We need a wet pocket in the deck of an outdoor robot, under the removable plate that carries its laser scanner. It holds two M12 instrument sockets, with plugs and leads, and keeps rain out of the hull. 60 a year.

Datum: middle of the plate's underside; y runs rearward.
- Deck opening: 62.6 x 74.6 mm, corners 9.3 mm, plus a rear arm 36.6 mm wide that reaches y = 56.3. Round it runs a rebate 3.5 mm wide and 3 mm deep.
- The plate lets leads out through a 34 x 40 mm opening in its middle and a 24 mm notch from y = 44 rearward.
- Sockets: M16 bodies with 20 mm flanges that seal on the inside of the wall, level, facing forward, 28 mm apart, 33 mm below the datum, for a wall of 3 mm.
- Drain: a hose of 8 mm bore, leading off rearward.
- Room below: 60 mm.

The only loads are plugging and a tug on a lead.

The pocket has to hold two plugs, lead their cables to two exits, and empty itself. I print it in PA12 powder: at 60 a year a mould with slides for the spout and the socket holes isn't worth making.

Walls and floor are 3 mm. The body is 62 x 74 mm and 54 mm deep, which leaves 68 mm inside from front to back for a plug and the bend of its lead. The sockets sit in 16.3 mm holes in the rear wall, 18 mm above the floor, so water has to collect before it reaches them. Their flanges reach 24 mm from the middle. An even 3 mm round the corners would give these a radius of 6 mm inside and a wall that is flat only to 22 mm; the corners would stand 0.3 mm proud under the flanges' edges, where water could then leak into the hull. So the inside corners have a radius of 3.5 mm, which makes the wall flat to 24.5 mm and leaves about 2 mm of plastic at the corners.

The drain's 5 mm bore starts level with the floor, so no puddle stays below it. Its spout has three 9 mm barbs for the hose.

A shallow trough, 36 mm wide, runs back under the plate's notch for the leads. The flange is 2.5 mm thick and lies in the 3 mm rebate, bedded in sealant. It stays 0.5 mm below the plate, which therefore rests on the deck and not on plastic.

The model, in FreeCAD:

```python
"""Port well. Hangs in the deck, bedded in sealant under the scanner floor, which is the brief's plate. Its sockets lie level, 18 above the well's own floor, which drains by the spout.

The brief's datum lies at x = 0, y = -297, z = 247 here; y runs rearward and z up.
"""

import FreeCAD as App
import Part
from FreeCAD import Vector

RIM_Z = 251
FLOOR_T = 4
FLOOR_Y = -297
PORT_WELL = (62, 74, 54)
PORT_R = 9
PORT_INNER_R = 3.5  # keeps the rear wall flat under the sockets' flanges
PORT_WALL = 3
PORT_TROUGH = (36, 56, 13)  # takes the leads to the floor's notch: width, reach from the floor's middle, depth
PORT_FLANGE, PORT_REBATE = (3.5, 2.5), 3
PORTS, PORT_D, PORT_DROP = {"Data": 14, "Outlet": -14}, 16, 33  # level M12 sockets for commands and for the payload's supply, and how far under the floor
HOSE = (8, 12)
BARB_D, BARB_L, BARB_BORE = 9, 18, 5
REARWARD = Vector(0, 1, 0)


def rounded_box(width, length, height, radius, y, z):
    """A box with rounded upright edges, centred on x = 0, from its front y and its bottom z."""
    box = Part.makeBox(width, length, height, Vector(-width / 2, y, z))
    return box.makeFillet(radius, [e for e in box.Edges if e.BoundBox.ZLength > height / 2])


DECK = Vector(0, FLOOR_Y, RIM_Z - FLOOR_T)
PORT_FACE = Vector(0, FLOOR_Y + PORT_WELL[1] / 2 - PORT_WALL, DECK.z - PORT_DROP)  # the well's rear wall, from inside
SPOUT = Vector(0, FLOOR_Y + PORT_WELL[1] / 2, DECK.z - PORT_WELL[2] + PORT_WALL + BARB_BORE / 2)


def port_corner(more=0):
    """The radius of the well's corners, which are tighter inside than an even wall would make them."""
    return PORT_INNER_R if more < 0 else PORT_R + more


def port_plan(more, top, depth):
    """The outside of the port well with its trough, about the middle of the scanner floor, from the top down to a depth."""
    (width, length, _), (narrow, reach, _) = PORT_WELL, PORT_TROUGH
    z = top - depth
    body = rounded_box(width + 2 * more, length + 2 * more, depth, port_corner(more), FLOOR_Y - length / 2 - more, z)
    trough = rounded_box(narrow + 2 * more, reach + more, depth, PORT_R + more, FLOOR_Y, z)
    return body.fuse(trough).removeSplitter()


def barbs(length, count):
    """A tail for the hose: a plain neck, then the barbs."""
    r, neck = HOSE[0] / 2, length / 5
    pitch = (length - neck) / count
    tail = Part.makeCylinder(r, neck, SPOUT, REARWARD)
    return tail.multiFuse([
        Part.makeCone(BARB_D / 2, r - 0.1, pitch, SPOUT + REARWARD * (neck + k * pitch), REARWARD)
        for k in range(count)
    ])


(width, length, deep), (lap, thick), top = PORT_WELL, PORT_FLANGE, DECK.z + PORT_FLANGE[1] - PORT_REBATE
well = port_plan(lap, top, thick)
for inset in (0, PORT_WALL):
    trough = port_plan(-inset, top, PORT_TROUGH[2] - inset)
    body = rounded_box(
        width - 2 * inset, length - 2 * inset, deep - inset - PORT_REBATE,
        port_corner(-inset), FLOOR_Y - length / 2 + inset, DECK.z + inset - deep,
    )
    if inset:
        well = well.cut(trough).cut(body).removeSplitter()
    else:
        well = well.fuse(trough).fuse(body).removeSplitter()

well = well.fuse(barbs(BARB_L, 3)).removeSplitter()
well = well.cut(Part.makeCylinder(BARB_BORE / 2, BARB_L + PORT_WALL, SPOUT - REARWARD * PORT_WALL, REARWARD))
for x in PORTS.values():
    well = well.cut(Part.makeCylinder(PORT_D / 2 + 0.15, PORT_WALL, PORT_FACE + Vector(x, 0, 0), REARWARD))

result = well.removeSplitter()
Part.show(result)
```
